Needed: the piece that joins a small gearmotor to a worm gear frame and also shuts the worm's bearing in. 300 a year.

Take the worm's axis and the frame's rear face as datum. The frame has a 22 mm bearing bore and, flush with its face, a shim ring 16 x 22 that passes on up to 640 N of thrust. M3 threads lie 14.5 either side of the axis.

The motor is 22 in diameter, with a boss 12 across and 2 high and M2 threads 4 deep at 9 either side, in line with the frame's. It reacts 0.8 N m. Its shaft is 18 long from the mounting face, and must fully pass an M3 set screw centred 10.3 inside the frame's face.

The room is 19 to each side of the axis and 13 above it. It is dry inside.

Thickness comes first. The shaft must reach 10.3 + 1.5 = 11.8 mm into the frame, so no more than 6.2 mm is left for the plate. I choose 5 mm.

The thrust bends the plate between its two M3 screws. Taking 320 N a side, the moment at the middle is about 2.7 N m. The section beside the 12 mm hole is 13 x 5 mm, which gives 50 MPa, easy for 6061. It is milled from plate, 37 x 25 mm, so it clears the roof by 0.5 mm.

The centre hole locates the motor's boss. The M2 screws enter from the frame side and are countersunk, because their heads lie under the shim ring and must not hold it off. The motor is therefore fitted to the plate first. The plate's own screws then go in from behind, just outside the motor's body.

CAD program (CadQuery, mm):

```python
"""Lift motor plate."""

import cadquery as cq

SIDES = (-1, 1)


def pairs(x, ys):
    return [(s * x, y) for y in ys for s in SIDES]


CLEAR = {2: 2.4, 2.5: 2.9, 3: 3.4, 4: 4.5, 5: 5.5, 6: 7}
FRAME_X = 18.5
FRAME_Z = 13
WORM_PLATE_T, WORM_PLATE_SCREWS = 5, pairs(14.5, (0,))
LIFT_MOTOR_BOSS = 12
LIFT_MOTOR_SCREWS = pairs(9, (0,))

plate = (
    cq.Workplane("XY")
    .box(2 * FRAME_X, 2 * FRAME_Z - 1, WORM_PLATE_T, centered=(True, True, False))
    .edges("|Z")
    .fillet(2)
    .faces("<Z")
    .workplane(origin=(0, 0, 0))
    .tag("underside")
    .hole(LIFT_MOTOR_BOSS)
    .workplaneFromTagged("underside")
    .pushPoints(WORM_PLATE_SCREWS)
    .hole(CLEAR[3])
    .workplaneFromTagged("underside")
    .pushPoints(LIFT_MOTOR_SCREWS)
    .cskHole(CLEAR[2], 2.24 * 2, 90)  # ISO 10642
)

result = plate
```
